Lower half of the driver's control unit, for use inside a truck cab; 1,000 a year.

Datum: centre of the seam with the lid, depth measured downward. The lid's outline there is 200 x 120 with 5 mm corners. Four M4 screws on 188 x 108 come down through it and reach 8.6 mm past the seam. The lid has grooves, 1.6 wide and 2.2 deep, along its inner edge, centred 98.1 and 58.1 mm from the middle. They are 88.4 long on the short sides and 168.4 on the long ones.

The circuit board is 156 x 90 x 1.6, its middle shifted 8 mm to the right. Six 2.9 x 9.5 tapping screws hold it, at x -73, 0 and 73 and y ±40 from its middle. Solder tails need 5 mm below it. The joystick's terminals hang 36.5 mm below the seam, and wires must pass between them and the board. An M16 cable gland goes through the left wall, 32 mm behind the middle and 29 deep. The lid comes off for repairs.

An open tray with bosses is a plain two-part moulding in ABS. The walls are 2.5 mm with 1 degree of draft, and the inside corners are rounded.

It is 60 deep. Bosses 8 high carry the board, which leaves over 10 mm between it and the joystick's terminals for wires. Their 2.3 holes run 0.7 into the floor, because the screws reach 7.9 mm past the board.

The lid will be opened more than once, so its screws go into threaded metal inserts, in 5 mm holes 11 deep. Solid corner posts would sink and cool slowly; they are cored out from below, up to 2.5 mm under the insert holes.

Ribs 1.2 wide and 2 high on the rim enter the lid's grooves with 0.2 play at each side and locate it.

The gland's 16.5 hole lies across the mould's pull. It would need a sliding core, so at 1,000 a year it is drilled in a jig.

CAD program (CadQuery, mm):

```python
"""Box. The origin is in the middle of the lid's top, 15 mm above the seam, and z points up: the seam is at z = -15."""

from math import radians, tan
import cadquery as cq

BOX_L, BOX_W, BOX_H, LID_H, BOX_R, BOX_WALL, BOX_DRAFT, BOX_EDGE = 200, 120, 75, 15, 5, 2.5, 1, 1.5
LID_SCREWS = (188, 108)
CORNER_BOSS_D = 10
BOX_FILLET = BOX_WALL / 2  # inside, where walls, floor and corner bosses meet
GLAND_AT = (32, -44)
GLAND_HOLE = 16.5
BOARD_X = 8
BOARD_BOSS_H = 8
BOARD_HOLES = [(x, y) for x in (-73, 0, 73) for y in (-40, 40)]
SLOPE = tan(radians(BOX_DRAFT))
LID_HOLES = [(sx * LID_SCREWS[0] / 2, sy * LID_SCREWS[1] / 2) for sx in (-1, 1) for sy in (-1, 1)]
BOARD_BOSSES = [(x + BOARD_X, y) for x, y in BOARD_HOLES]
GLAND_PLANE = cq.Plane(
    origin=(-BOX_L / 2 + (-LID_H - GLAND_AT[1]) * SLOPE, *GLAND_AT), xDir=(0, 1, 0), normal=(-1, 0, -SLOPE)
)
TONGUE_W = 1.2
TONGUE_H = 2
INSERT_D = 5
INSERT_HOLE = 11
BOSS_HOLE = 2.3
BOSS_HOLE_SINK = 0.7


def level(z):
    return cq.Workplane("XY", origin=(0, 0, z))


def box_form(end, inset=0):
    """The drafted form from the seam to z = end; on the outside its far edge is rounded."""
    outline = cq.Sketch().rect(BOX_L - 2 * inset, BOX_W - 2 * inset).vertices().fillet(BOX_R - inset / 2)
    form = level(-LID_H).placeSketch(outline).extrude(end + LID_H, taper=BOX_DRAFT)
    if not inset:
        form = form.faces(">Z" if end > -LID_H else "<Z").edges().fillet(BOX_EDGE)
    return form


def box_room(end):
    """The room inside box or lid, less the corner bosses, with its corners rounded."""
    corners = (
        cq.Sketch()
        .push([(x + 5 * x / abs(x), y + 5 * y / abs(y)) for x, y in LID_HOLES])
        .rect(CORNER_BOSS_D + 10, CORNER_BOSS_D + 10)
        .reset()
        .vertices()
        .fillet(CORNER_BOSS_D / 2)
    )
    bosses = level(-LID_H).placeSketch(corners).extrude(end + LID_H, taper=-BOX_DRAFT / 2)
    room = box_form(end, BOX_WALL).cut(bosses)
    upright = room.edges().filter(lambda e: abs(e.tangentAt(0.5).z) > 0.9)
    on_walls = upright.filter(
        lambda e: min(BOX_L / 2 - abs(e.Center().x), BOX_W / 2 - abs(e.Center().y)) < 2 * BOX_WALL
    )
    return on_walls.add(room.faces(">Z" if end > -LID_H else "<Z").edges()).fillet(BOX_FILLET)


def tongue(play):
    """Ribs on the box's rim that locate the lid; with play, the lid's recesses for them."""
    across = TONGUE_W + 2 * play
    return (
        level(-LID_H)
        .rarray(1, BOX_W - 2 * BOX_WALL + TONGUE_W, 1, 2)
        .rect(LID_SCREWS[0] - 20 + 2 * play, across)
        .rarray(BOX_L - 2 * BOX_WALL + TONGUE_W, 1, 2, 1)
        .rect(across, LID_SCREWS[1] - 20 + 2 * play)
        .extrude(TONGUE_H + play)
    )


def box_moulding():
    floor = -BOX_H + BOX_WALL
    core = cq.Solid.makeCone(3, 2.5, BOX_H - LID_H - INSERT_HOLE - BOX_WALL)
    cores = (
        level(-BOX_H)
        .pushPoints([(x - x / abs(x) * 0.6, y - y / abs(y) * 0.6) for x, y in LID_HOLES])
        .eachpoint(lambda loc: core.moved(loc))
    )
    boss = cq.Solid.makeCone(3.2, 3, BOARD_BOSS_H)
    board_bosses = level(floor).pushPoints(BOARD_BOSSES).eachpoint(lambda loc: boss.moved(loc))
    return (
        box_form(-BOX_H)
        .cut(box_room(floor))
        .union(tongue(0))
        .copyWorkplane(level(-LID_H))
        .pushPoints(LID_HOLES)
        .hole(INSERT_D, INSERT_HOLE)
        .cut(cores)  # the bosses are cored out
        .union(board_bosses)
        .copyWorkplane(level(floor + BOARD_BOSS_H))
        .pushPoints(BOARD_BOSSES)
        .hole(BOSS_HOLE, BOARD_BOSS_H + BOSS_HOLE_SINK)
    )


gland_hole = cq.Workplane(GLAND_PLANE).circle(GLAND_HOLE / 2).extrude(1.5 * BOX_WALL, both=True)

result = box_moulding().cut(gland_hole)
```
